- Cools three power modules that lose about 3 kW together. Aim: mounting face no more than 45 K above the inlet air on average.
- Air: 0.35 m³/s at 40 °C, upwards along z.
- Datum: mounting face y 0, front positive; x 0 mid-width; z 0 at the modules' centres.
- Room: 486 between side walls; front wall at y 147, or 144 below z -22, where foam closes a slot of 9 to 12 mm before the sink; z -95 to 160.
- Modules, 62 x 122, at x 0 and ±150: M5 at ±25, z ±55 from each centre.
- Carrier sheet: M6 at x ±78 and ±215, z -60 and 138.
- Sensors: M5 at ±40 from each module's x, z 115. Baffle: M5 at each module's x, z 138.
- Resistors: M4 at (x,z) (-93.5,17.5)(-56.5,-17.5)(56.5,17.5)(93.5,-17.5).
- 1,500 a year.

The air itself warms by only 8 K, so surface is what I need. Between the walls I fit 60 fins, 2 thick at 8 mm pitch, 117 deep and 236 long: 2 x 60 x 0.117 x 0.236 = 3.3 m². Fins almost twenty times as deep as their 6 mm gap are beyond a normal extrusion, so they are skived from a 6063 aluminium block. Skiving wants straight, evenly spaced fins, which suits the airflow.

The 59 channels have 41,400 mm² together, so the air moves at 8.5 m/s. I estimate a mean rise of about 38 K, still to be tested.

The base is 18 mm thick. It spreads heat from three small footprints, and it takes blind threads: 12 mm of thread in 14.5 mm holes, with 3.5 mm left under them so that no hole breaks into a channel. Base and fins make 135 mm, which leaves 9 to 12 for the foam. After skiving, the mounting face is milled flat for the modules, then drilled and tapped.

The model, in CadQuery:

```python
"""Heat sink, drawn where it sits in the power block.

The brief's point (x, y, z) lies here at (x, 149 - y, 590 + z), so the fins point to -y.
"""

import cadquery as cq

TAP_DRILL = {4: 3.3, 5: 4.2, 6: 5}
TRAY_Y = 28
CAN_L = 130
CAN_POST = 6
CAN_SEAT_H = 2
CAN_Y = TRAY_Y + CAN_SEAT_H
BUS_Y = CAN_Y + CAN_L + CAN_POST                 # the plane of all terminals
MODULE_H = 17
MODULE_Z = 590
PHASES = (-150, 0, 150)
MODULE_HOLES = [(x, z) for x in (-25, 25) for z in (-55, 55)]  # 62 x 122 half-bridge case
SINK_Y, SINK_Z, SINK_BASE = BUS_Y - MODULE_H, (504, 740), 18
FIN_T, FIN_PITCH, FIN_H, FINS, THREAD_DEPTH, DRILL_DEPTH = 2, 8, 117, 60, 12, 14.5
SINK_HALF = ((FINS - 1) * FIN_PITCH + FIN_T) / 2
SINK_LOW, SINK_HIGH = ([(x, z) for x in (-215, -78, 78, 215)] for z in (530, 728))
MODULE_SCREWS = [(p + x, MODULE_Z + z) for p in PHASES for x, z in MODULE_HOLES]
BAFFLE_SCREWS = [(p, SINK_HIGH[0][1]) for p in PHASES]
SENSOR_Z = 705
SENSOR_EAR = 40
SENSOR_SCREWS = [(p + s * SENSOR_EAR, SENSOR_Z) for p in PHASES for s in (1, -1)]
RESISTORS, RESISTOR_HOLE = [(-75, MODULE_Z), (75, MODULE_Z)], (18.5, 17.5)
RESISTOR_SCREWS = [(x - s * RESISTOR_HOLE[0], z + s * RESISTOR_HOLE[1]) for x, z in RESISTORS for s in (1, -1)]
SINK_THREADS = {6: SINK_LOW + SINK_HIGH, 5: MODULE_SCREWS + SENSOR_SCREWS + BAFFLE_SCREWS, 4: RESISTOR_SCREWS}

root = SINK_Y - SINK_BASE
length = SINK_Z[1] - SINK_Z[0]

sink = cq.Workplane("XY", origin=(0, root, SINK_Z[0])).box(
    2 * SINK_HALF, SINK_BASE, length, centered=(True, False, False)
)
fins = (
    cq.Workplane("XZ", origin=(0, root, sum(SINK_Z) / 2))
    .rarray(FIN_PITCH, 1, FINS, 1)
    .rect(FIN_T, length)
    .extrude(FIN_H)
)
sink = sink.union(fins)

mounting_face = cq.Workplane("XZ", origin=(0, SINK_Y, 0))
for d, points in SINK_THREADS.items():
    sink = (
        sink.copyWorkplane(mounting_face)
        .pushPoints(points)
        .circle(d / 2)
        .cutBlind(THREAD_DEPTH)
        .copyWorkplane(mounting_face)
        .pushPoints(points)
        .circle(TAP_DRILL[d] / 2)
        .cutBlind(DRILL_DEPTH)
    )

result = sink
```
